- Finishes the ends of a rack's two base runners, each 40 wide with its top 40 mm above the floor. Measure from the runner's top and from the end concerned.
- Front end, closed: one M8 thread in the end face, centred, 18 mm below the top. The runner's upper edge has a 4 mm outside radius. The foot of a vertical guard tube, 25 × 2 mm, must be carried above the runner, its axis 23 mm behind the end face. The joint is permanent, and the tube must not trap gas or liquid.
- Rear end, open: this must be covered but still drain. One M8 thread lies in the top, 12.8 mm ahead of the end. A sole plate on the floor sticks out 5.2 mm behind the end.
- Load: 119 N sideways at the tube's foot, when someone leans on the guard.
- Wet floor.
- 2000 a year over both ends.

Both ends can use one piece if the bolt lies equally far from the outside corner. In front that distance is 4 + 18 = 22 mm; at the rear it is 12.8 + 5.2 + 4 = 22 mm. So the fitting is an angle with two equal legs of 43 mm, laser-cut from 4 mm S235 and folded once.

In front, the bolted leg hangs down the end face and the plain leg lies on the runner as a seat for the tube. The 4 mm inside radius nests on the runner's edge. At the rear the piece is turned: the bolted leg lies on top, and the plain one hangs behind the open end and stops 1 mm above the floor.

A 6 mm hole, 27 mm from the corner in the plain leg, vents the tube in front. At the rear, the runner drains at both sides through the 5.2 mm gap between its end and the plain leg. The width is 38 mm, just inside the runner's.

One bolt holds the side load by friction. Any bending the tube passes into its foot comes on top, and is to be tested.

CAD program (build123d, mm):

```python
"""Corner fitting."""

from build123d import *

SHEET = 2
PLATE = 4
CORNER_R = 2
BOLT_HOLE = 10
GUARD_Y = 27
FITTING_W, FITTING_LEG, FITTING_BOLT = 38, 43, 22
VENT_D = 6  # vents the tube in welding and coating


def folded(points, t=SHEET):
    """Section of a folded sheet, from the corners of its middle line."""
    with BuildSketch() as section:
        with BuildLine():
            FilletPolyline(*points, radius=1.5 * t)
        trace(line_width=t)
    return section.sketch


def angle_fitting(t, width, top, leg, bolt):
    """Angle with its outside corner on the x axis, one leg toward +y and the bolted one down."""
    with BuildPart() as part:
        with BuildSketch(Plane.YZ):
            add(folded([(top, -t / 2), (t / 2, -t / 2), (t / 2, -leg)], t))
        extrude(amount=width / 2, both=True)
        fillet(part.edges().filter_by(Axis.Z).group_by(Axis.Y)[-1], CORNER_R)
        fillet(part.edges().filter_by(Axis.Y).group_by(Axis.Z)[0], CORNER_R)
        with Locations(Location((0, 0, -bolt), (90, 0, 0))):
            Hole(BOLT_HOLE / 2)
    return part.part


with BuildPart() as fitting:
    add(angle_fitting(PLATE, FITTING_W, FITTING_LEG, FITTING_LEG, FITTING_BOLT))
    with Locations((0, GUARD_Y)):
        Hole(VENT_D / 2)

result = fitting.part
```
